- Forms every hinge of one half of a three-legged folding linkage in a one-gram robot.
- Datum: centre of the end plate. Plate hinge lines lie at y = ±2.3 mm, for legs 9 mm wide, and at x = 4.8 mm, for a leg 4 mm wide.
- Each link is 21 mm from hinge to hinge. Beyond its knee line lies a 0.7 mm tab that bonds to the other half.
- Stiff skins 0.122 mm thick are bonded on both faces. At each hinge their nearest edges leave 0.3 mm.
- Every hinge swings from flat to 72° and back once a hop, for 1,000 hops.
- A wide leg passes a moment of up to 0.95 N mm across its hinge.
- The end plate is glued on its outside; no glue may reach the inside.
- 20 a year.

One film runs unbroken through the plate, all three links and their tabs. No hinge then depends on the end of a short strip, and the plate has no hole for glue to pass.

Strain sets the thickness. At 72° over 0.3 mm, a 0.023 mm film is strained by 0.0115 × 1.26 / 0.3 = 4.8%; a 0.05 mm film would reach 10%. PET at 4.8% is past yield and takes a slight set, so 1,000 hops have to be proved by test. In tension there is plenty in hand: 0.95 N mm over a 9 mm width gives 0.95 × 6 / 9² = 0.07 N/mm at the edge, or 3 MPa.

The film is cut flat by laser as one layer of the stack, 9 mm wide along the side legs and 4 mm along the rear one. It is unstressed when the linkage is folded flat, and is shown here bent at 49°.

CAD program (OpenSCAD, mm):

```openscad
// Hinge film. The one film of this half of the linkage, which runs through the plate, the hinges, the links and the knee tabs.

$fn = 96;

FILM = 0.023;
LINK = 21;  // hinge to hinge
ANGLE = 49;  // of each link against the end plate, as drawn
WIDE = 9;  // width of the side legs; also the plates' length
NARROW = 4;  // width of the rear leg; also the plates' width
TAB = 0.7;  // knee tabs
SETBACK = 0.3;  // of a hinge from the sides of the next leg
TOOTH_GAP = 0.15;
SIDE_HINGE = NARROW / 2 + SETBACK;
REAR_HINGE = WIDE / 2 + SETBACK;
LEGS = [  // heading, hinge, width
    [-90, SIDE_HINGE, WIDE],  // near
    [90, SIDE_HINGE, WIDE],  // far
    [0, REAR_HINGE, NARROW],  // rear
];
RISE = LINK * sin(ANGLE);
REACH = LINK * cos(ANGLE);
BEND_R = TOOTH_GAP / tan(ANGLE / 2);  // middle of the film
BEND_STEPS = ceil($fn * ANGLE / 360);

// One face of the film, from the plate to the knee tab, at a height above its middle
function face(hinge, height) = [
    [0, height],
    for (i = [0 : BEND_STEPS])
        let (a = ANGLE * i / BEND_STEPS)
        [hinge - TOOTH_GAP, BEND_R] + (BEND_R - height) * [sin(a), -cos(a)],
    for (i = [BEND_STEPS : -1 : 0])
        let (a = ANGLE * i / BEND_STEPS)
        [hinge + REACH + TOOTH_GAP, RISE - BEND_R] + (BEND_R + height) * [-sin(a), cos(a)],
    [hinge + REACH + TAB, RISE + height],
];

function reversed(points) = [for (i = [len(points) - 1 : -1 : 0]) points[i]];

module leg(hinge, width) {
    rotate([90, 0, 0])
        linear_extrude(height = width, center = true)
            polygon(concat(face(hinge, -FILM / 2), reversed(face(hinge, FILM / 2))));
}

union() {
    for (l = LEGS)
        rotate([0, 0, l[0]])
            leg(l[1], l[2]);
}
```
